- One plain bearing for two places in a parking robot; 960 a year.
- Place A, an axle rocker: it tips by ±3 degrees on a fixed, hardened 39.95 mm pin. Two bearings share 13 kN. They sit in a 48 mm bore, which a cross bore opens from 25 mm depth on. Between the bore's face and the fork beside it there are 4.2 mm, and the bearing also takes the side thrust there.
- Place B, a lift guide: a chromed 39.8 mm post slides up to 69 mm in a 48 mm bore. The bearing's outer face is also the lift's end stop, for blows of 12.5 kN.
- Slow movement, grease, damp air.

Slow tipping and sliding under grease suit phosphor bronze. It also stands the blows of the end stop, which a thin plastic liner would not.

The bush reaches 26 mm into its bore. In the rocker, that uses all the solid seat; only the tapered lead-in at its end lies over the cross bore. With the flange it bears on about 29 mm, so 6.5 kN gives 5.6 MPa.

The flange is 56 mm wide and 4 mm thick. It leaves 0.2 mm beside the fork, takes the thrust, and serves as the stop's face in the lift.

The outside is 0.08 mm over 48 mm for a press fit, with a 1.5 mm taper to start it. The bore is turned 0.08 mm over 40 mm, because pressing in closes it. One size for both places makes a worthwhile batch, turned from bronze tube and parted off.

CAD program (CadQuery, mm):

```python
"""Bush. One size serves the rockers and the lift guides; the flange seats on z = 0."""

import cadquery as cq

PRESS = 0.08
PIN_D, BUSH_OD, BUSH_L, BUSH_FLANGE = 40, 48, 30, (56, 4)


def turned(points):
    """A turned solid from (diameter, z) corners."""
    return (
        cq.Workplane("XZ")
        .polyline([(d / 2, z) for d, z in points])
        .close()
        .revolve(360, (0, 0), (0, 1))
    )


BUSH_END = BUSH_FLANGE[1] - BUSH_L
BUSH_OUTLINE = [(BUSH_OD - 1, BUSH_END), (BUSH_OD + PRESS, BUSH_END + 1.5), (BUSH_OD + PRESS, 0), (BUSH_FLANGE[0], 0), BUSH_FLANGE]
BUSH_BORE = PIN_D + PRESS  # it closes to size when the bush is pressed in
BUSH_INSIDE = [(PIN_D + 1, BUSH_FLANGE[1]), (BUSH_BORE, BUSH_FLANGE[1] - 0.5), (BUSH_BORE, BUSH_END + 0.5), (PIN_D + 1, BUSH_END)]

result = turned(BUSH_OUTLINE + BUSH_INSIDE)
```
